A small gear pump hangs in the mix hopper of an ice cream machine and is stripped for washing every day. Design its housing. Datum: midway between the two gears.
1. Gears: 33 mm over the teeth, 9 mm wide, 30 mm apart, one stainless, one plastic. The driven one sits on a shaft of 7.94 mm that comes through the back. The other turns on a fixed 6 mm pin, 14 mm long.
2. A flat cover closes the front and needs a static seal. Its ports lie 12 mm either side of the datum, across the line of the gears.
3. On the back, an air pipe and a relief valve screw in opposite those ports: M8, 8 mm deep.
4. Two M5 hand screws pass through cover and housing into posts, 45 mm either side of the datum, in line with the gears.
5. Pressure up to 1.5 bar.
6. Hopper wall 47 mm from the datum, beside one port.
7. Milk mix at 4 °C, hot washing. 300 a year.

Gears run against this housing in thin milk mix, so it should slide well and never gall: acetal. At 300 a year it is milled from plate in two set-ups; a mould wouldn't pay.

The block is 104 x 84 x 19 mm. Its 84 mm width leaves 5 mm to the hopper's wall. Two overlapping bores of 33.2 mm leave 0.1 mm round the teeth. They are 9.1 mm deep, 0.1 mm more than the gears, since wider gaps would let thin mix slip back.

Below them 9.9 mm remain, enough for the 8 mm M8 fittings. The pin's hole goes 6 mm deeper than the pocket and stays blind, and the cover keeps the pin in. The shaft runs in a plain 8.1 mm hole without a seal: what leaks returns to the hopper.

A round groove, 4 mm wide and 2.4 mm deep on a 72 mm circle, takes a 3 mm O-ring. It encloses both bores and lies inside the screws. At 1.5 bar the cover is pushed with about 660 N, 330 N a screw.

The part in CadQuery (millimetres):

```python
"""Pump body. The origin is on the driven gear's axis, in the back face, with z toward the cover; the brief's datum lies at x = 15."""

import cadquery as cq

CLEAR = {3: 3.4, 4: 4.5, 5: 5.5, 6: 6.6, 8: 9}  # clearance holes by thread
MODULE = 1.5
TEETH = 20
PITCH_R = MODULE * TEETH / 2
GROOVE_W = 4
GROOVE_DEPTH = 2.4
PUMP = (104, 84, 19)
PUMP_GEAR_T = 9
PUMP_SCREW_OFF = 45
PORT_OFF = 12
PUMP_POCKET = PUMP_GEAR_T + 0.1
PUMP_GROOVE_R = 36
PUMP_SHAFT_D = 8

PUMP_BORE = 2 * (PITCH_R + MODULE) + 0.2
PUMP_AXES = [(0, 0), (2 * PITCH_R, 0)]
PUMP_PORTS = [(PITCH_R, side * PORT_OFF) for side in (-1, 1)]  # suction, delivery
PUMP_SCREWS = [(PITCH_R + side * PUMP_SCREW_OFF, 0) for side in (-1, 1)]

length, width, high = PUMP
body = (
    cq.Workplane("XY", origin=(PITCH_R, 0, 0))
    .box(length, width, high, centered=(True, True, False))
    .edges("|Z")
    .fillet(6)
)
body = (
    body.faces(">Z")
    .workplane(origin=(0, 0, 0))
    .pushPoints(PUMP_SCREWS)
    .hole(CLEAR[5])
    .pushPoints(PUMP_AXES[:1])
    .hole(PUMP_SHAFT_D + 0.1)  # what leaks along the shaft stays in the hopper
    .pushPoints(PUMP_PORTS)
    .hole(8)  # M8 for the air pipe and the relief valve
    .pushPoints(PUMP_AXES)
    .hole(PUMP_BORE, PUMP_POCKET)
    .pushPoints(PUMP_PORTS)
    .hole(12, PUMP_POCKET)
    .pushPoints([(PITCH_R, 0)])
    .circle(PUMP_GROOVE_R + GROOVE_W / 2)
    .circle(PUMP_GROOVE_R - GROOVE_W / 2)
    .cutBlind(-GROOVE_DEPTH)
    .pushPoints(PUMP_AXES[1:])
    .hole(6, PUMP_POCKET + 6)  # the cover keeps the idler's pin in it
)

result = body
```
